This upright guides a 65 kg film carriage through 1,655 mm on a wrapping robot, and bends under up to 700 N m. From its foot, on the centre line of its front face, M10 bolts hold it at y ±55, z 280 and 480, and cables enter at y −62, z 380; a gearmotor in front has a 55.8 mm spigot at y −15, z 1,880 and four M6 screws on a 37.5 mm radius, and a chain tensioner has M8 screws at y −61 and 31, z 77. Inside, two 15 x 20 mm rails are centred 120 mm back and 89 mm off centre, and a trolley plate 172 mm wide runs 140 to 148 mm back, up to z 1,966 and a 10 mm buffer; its 40 mm arms leave at the rear, where screwed covers close the gap, and an adjustable striker for the lower limit switch sits on the left wall, 84 mm back. A 10 mm plate welded inside the foot holds the threads of the M10 and M8 screws. A welded cap has a tab in each side wall, 14 to 134 mm back and down to z 1,956. In front, the gearmotor's cover has M5 screws at y ±45, z 1,560 and 1,945, a lamp has its lead at y 0, z 1,435 and M4 screws 18 mm above and below it, and the motor's lead passes at y −60, z 1,595. Make 300 a year.

The trolley runs inside and its arms come out at the back, so the section must be open there. A lipped channel does this in one piece: 3 mm S235 sheet, laser-cut, folded six times on a 6 mm radius and powder-coated.

It is 204 mm wide, so the rails lie against its side walls. Its 162 mm depth leaves 11 mm behind the trolley plate for screw heads. The lips stand 124 mm apart, which lets a socket reach the trolley's screws. The length, 1,976 mm, is the trolley's top position plus the buffer.

The section's second moment is about 6.1 million mm⁴, so 700 N m gives roughly 11 MPa at the lips.

Two long slots in the left wall let the lower limit switch's striker be set. Eight holes in the lips take clinch nuts for the rear covers.

The part in OpenSCAD (millimetres):

```openscad
// Mast.

$fn = 96;

EPS = 0.01;
SIDES = [-1, 1];  // left, right
CLEAR = [[4, 4.5], [5, 5.5], [6, 6.6], [8, 9], [10, 11]];

// directions that a hole runs in
X = [0, 90, 0];
BACK_X = [0, -90, 0];
Y = [-90, 0, 0];

CLINCH_D = 6.4;
PLUNGER_TIP = 38;
MAST_BOLTS = [for (y = [-55, 55], z = [280, 480]) [y, z]];
HARNESS = [-62, 380];
HARNESS_CLEAR = 40;
MAST_H = 1980;
MAST_DEEP = 162;
MAST_HALF = 102;
MAST_CHAMFER = 16;
MAST_LIP = 62;
MAST_T = 3;
MAST_BEND = 6;
STRIP_SCREW_Y = 75;
STRIP_MID = MAST_H / 2;
STRIP_SCREW_Z = [for (k = [0:3]) STRIP_MID + 545 * (k - 1.5)];
SPARE_D = 5;  // two open holes in the left wall
SPARE_X = 45;
SPARE_Z = [1645, 1840];
CAP_T = 4;
CAP_DROP = 24;
CAP_TABS = [14, 134];
CHAIN_PITCH = 12.7;
CHAIN_LINKS = 142;
CHAIN_Y = -15;
HEAD_Z = 1880;
IDLER_Z = HEAD_Z - CHAIN_LINKS * CHAIN_PITCH;
LIFT_MOTOR_HOLES = [for (k = [0:3]) polar(37.5, 45 + 90 * k)];
TENSION_SLOT = 46;
COVER_SCREW_Y = 45;
COVER_SCREW_Z = [1560, 1945];
LAMP_Z = 1435;
LAMP_SCREW = 18;
MOTOR_WAY = [-60, 1595];
SWITCH_X = 84;
SWITCH_SLOT = 5.5;
STRIKER_T = 5;
STRIKER_HOLES = [28, 205];
OVERRUN = 5;
CARRIAGE_LOW = -13;
ANCHOR_Z = 169;
ANCHOR_T = 10;
STRIKER_Z = CARRIAGE_LOW + ANCHOR_Z + ANCHOR_T - PLUNGER_TIP + OVERRUN;

function clear(size) = lookup(size, CLEAR);
function polar(radius, angle) = radius * [cos(angle), sin(angle)];

module outline() {
    polygon([
        [0, -MAST_HALF],
        [MAST_DEEP - MAST_CHAMFER, -MAST_HALF],
        [MAST_DEEP, -MAST_HALF + MAST_CHAMFER],
        [MAST_DEEP, MAST_HALF - MAST_CHAMFER],
        [MAST_DEEP - MAST_CHAMFER, MAST_HALF],
        [0, MAST_HALF]
    ]);
}

// Folded sheet, open at the front between its lips.
module profile() {
    difference() {
        offset(r = MAST_BEND + MAST_T) offset(delta = -MAST_BEND - MAST_T) outline();
        offset(r = MAST_BEND) offset(delta = -MAST_BEND - MAST_T) outline();
        translate([MAST_DEEP - MAST_T - 1, -MAST_LIP])
            square([MAST_T + 2, 2 * MAST_LIP]);
    }
}

// Holes through one wall, from points on its outer face.
module holes(diameter, points, axis) {
    for (p = points)
        translate(p) rotate(axis) translate([0, 0, -EPS])
            cylinder(d = diameter, h = MAST_T + 2 * EPS);
}

difference() {
    linear_extrude(MAST_H - CAP_T) profile();

    translate([CAP_TABS[0] - 0.3, -MAST_HALF - 1, MAST_H - CAP_DROP])
        cube([CAP_TABS[1] - CAP_TABS[0] + 0.6, 2 * MAST_HALF + 2, CAP_DROP]);

    holes(clear(10), [for (p = MAST_BOLTS) [0, p[0], p[1]]], X);
    holes(HARNESS_CLEAR, [[0, HARNESS[0], HARNESS[1]]], X);
    holes(clear(8), [for (s = SIDES) [0, CHAIN_Y + s * TENSION_SLOT, IDLER_Z]], X);
    holes(56, [[0, CHAIN_Y, HEAD_Z]], X);
    holes(clear(6), [for (p = LIFT_MOTOR_HOLES) [0, CHAIN_Y + p[0], HEAD_Z + p[1]]], X);
    holes(clear(5), [for (s = SIDES, z = COVER_SCREW_Z) [0, s * COVER_SCREW_Y, z]], X);
    holes(clear(4), [for (s = SIDES) [0, 0, LAMP_Z + s * LAMP_SCREW]], X);
    holes(16, [[0, 0, LAMP_Z], [0, MOTOR_WAY[0], MOTOR_WAY[1]]], X);
    holes(CLINCH_D, [for (s = SIDES, z = STRIP_SCREW_Z) [MAST_DEEP, s * STRIP_SCREW_Y, z]], BACK_X);
    holes(SPARE_D, [for (z = SPARE_Z) [SPARE_X, -MAST_HALF, z]], Y);

    // the lower striker is set in slots
    for (hole = STRIKER_HOLES) {
        z = hole + STRIKER_Z - STRIKER_T;
        hull()
            holes(SWITCH_SLOT, [
                [SWITCH_X, -MAST_HALF, z - 5 + SWITCH_SLOT / 2],
                [SWITCH_X, -MAST_HALF, z + 60 - SWITCH_SLOT / 2]
            ], Y);
    }
}
```
